- Lifts one corner of a 71 g flying toy. It turns anticlockwise seen from above.
- Datum in mm: the motor's front face, z = 0.
- Shaft: 1 mm across, ends at z = 5. The motor's maker asks for 0.03 to 0.05 of interference.
- The pod's top lies at z = 1. The motor can sink 0.3 in a hard landing, and the hub must still clear the pod.
- Body and legs below reach about z = -0.5, fur included.
- The nearest neighbouring shaft stands 67 mm away and carries an equal disc.
- Duty: 0.31 N of lift at 30,000 rpm from 1.35 mN m; hovering at 23,500 rpm.
- It strikes furniture and floors, and is replaced by hand.
- 100,000 a year.

A disc of 55 mm leaves 12 mm to its neighbour. For 0.31 N it draws air down at 7.4 m/s, so the blade must advance faster than that. A pitch of 26 mm gives 0.026 x 500 = 13 m/s. At three quarters of the radius the blade then stands at 11 degrees and meets the air at about 5.

The blade is a cambered aerofoil, 7.1 mm wide at its widest. It is 1.1 mm thick at the hub and about 0.7 mm over the outer half. I mould it in nylon, which fills so thin a blade and bends in a knock.

The hub is 4.1 mm across and starts at z = 1.6, 0.6 mm above the pod, so 0.3 mm remains after a hard landing. Its bore of 0.96 mm grips 3.1 mm of shaft, above a 0.3 mm lead-in. The blades leave the hub 2.9 mm above its foot, which keeps them clear of the body.

CAD program (CadQuery, mm):

```python
"""Anticlockwise propeller. Here z = 0 is the hub's foot, 1.6 mm above the motor's front face; MOTOR_Z and HUB_Z are heights in the whole craft."""

import math
import cadquery as cq

DRAFT = 1
MOTOR_Z = 38
MOTOR_SHAFT = 1
MOTOR_SHAFT_OUT = 5
PROP_D, PROP_PITCH, BLADE_ANGLE_MAX, BLADE_CAMBER = 55, 26, 22, 0.03
HUB_D, HUB_H, HUB_NOSE, HUB_Z = 4.1, 7.4, 2.7, 39.6
HUB_BORE_D, HUB_BORE_L = MOTOR_SHAFT - 0.04, MOTOR_Z + MOTOR_SHAFT_OUT - HUB_Z  # push fit on the 1 mm shaft, for which the motor's maker asks 0.03 to 0.05
DIMPLE_D, DIMPLE_H = 0.7, 0.15
BLADE_ROOT_Z, BLADE_TIP_Z = 2.9, 4.5
BLADE = [(0.6, 2.6, 1.1), (2, 3.3, 1.1), (5, 5.1, 0.9), (9, 6.4, 0.8), (14, 7.1, 0.75), (19, 6.9, 0.7), (23, 5.9, 0.7), (26, 3.9, 0.7), (27.1, 2.2, 0.7), (PROP_D / 2, 1, 0.65)]
AEROFOIL = [0, 0.42, 0.72, 0.9, 1, 1, 1, 0.95, 0.88, 0.72, 0.5, 0.33, 0]


def tan(degrees):
    return math.tan(math.radians(degrees))


def flow(marks, values, at):
    """A smooth curve through the values that never overshoots them."""
    rates = [(b - a) / (v - u) for a, b, u, v in zip(values, values[1:], marks, marks[1:])]
    slopes = [rates[0], *(2 * p * q / (p + q) if p * q > 0 else 0 for p, q in zip(rates, rates[1:])), rates[-1]]
    k = min(max(sum(mark <= at for mark in marks) - 1, 0), len(rates) - 1)
    step = marks[k + 1] - marks[k]
    t = (at - marks[k]) / step
    return (1 + 2 * t) * (1 - t) ** 2 * values[k] + t * t * (3 - 2 * t) * values[k + 1] + step * t * (1 - t) * ((1 - t) * slopes[k] - t * slopes[k + 1])


def camber(radius, across):
    """Height of the blade's middle surface; +y is the leading edge of a blade that points to +x."""
    slope = PROP_PITCH / (2 * math.pi) / math.hypot(radius, PROP_PITCH / (2 * math.pi) / tan(BLADE_ANGLE_MAX) * math.exp(-(radius / 15) ** 2))
    return BLADE_ROOT_Z + (BLADE_TIP_Z - BLADE_ROOT_Z) * radius / (PROP_D / 2) + slope * across - BLADE_CAMBER * across ** 2


def blade():
    radii, chords, thicknesses = zip(*BLADE)
    sections = []
    for radius in (0.6, 2, 3.5, 5, 7, 9, 11, 13, 15, 17, 19, 21, 22.8, 24.3, 25.4, 26.2, 26.8, 27.2, PROP_D / 2):
        chord, thick = flow(radii, chords, radius), flow(radii, thicknesses, radius)
        points = []
        for k in (*range(-6, 12), *range(-12, -6)):
            across, swell = chord / 2 * math.cos(k * math.pi / 12), math.copysign(AEROFOIL[abs(k)], k)
            points.append(cq.Vector(radius, across, camber(radius, across) + thick / 2 * swell))
        sections.append(cq.Wire.assembleEdges([cq.Edge.makeSpline(points, periodic=True, parameters=list(range(25)))]))
    return cq.Solid.makeLoft(sections)


def make_anticlockwise_propeller():
    r, waist, shoulder = HUB_D / 2, BLADE_ROOT_Z, HUB_H - HUB_NOSE
    one = cq.Workplane(obj=blade())
    hub = (
        cq.Workplane("XZ")
        .polyline([(r - (shoulder - waist) * tan(DRAFT), shoulder), (r, waist), (r - waist * tan(DRAFT), 0), (HUB_BORE_D / 2 + 0.25, 0), (HUB_BORE_D / 2, 0.3), (HUB_BORE_D / 2, HUB_BORE_L),
                   (0, HUB_BORE_L), (0, HUB_H - DIMPLE_H), (DIMPLE_D / 2 - 0.05, HUB_H - DIMPLE_H), (DIMPLE_D / 2, HUB_H)])
        .spline([(r - (shoulder - waist) * tan(DRAFT), shoulder)], tangents=[(0.9 * 1, 0.9 * -0.12), (1.3 * 0.03, 1.3 * -1)], scale=False, includeCurrent=True)
        .close()
        .revolve(360, (0, 0, 0), (0, 1, 0))
    )
    return hub.union(one).union(one.rotate((0, 0, 0), (0, 0, 1), 180))


result = make_anticlockwise_propeller()
```
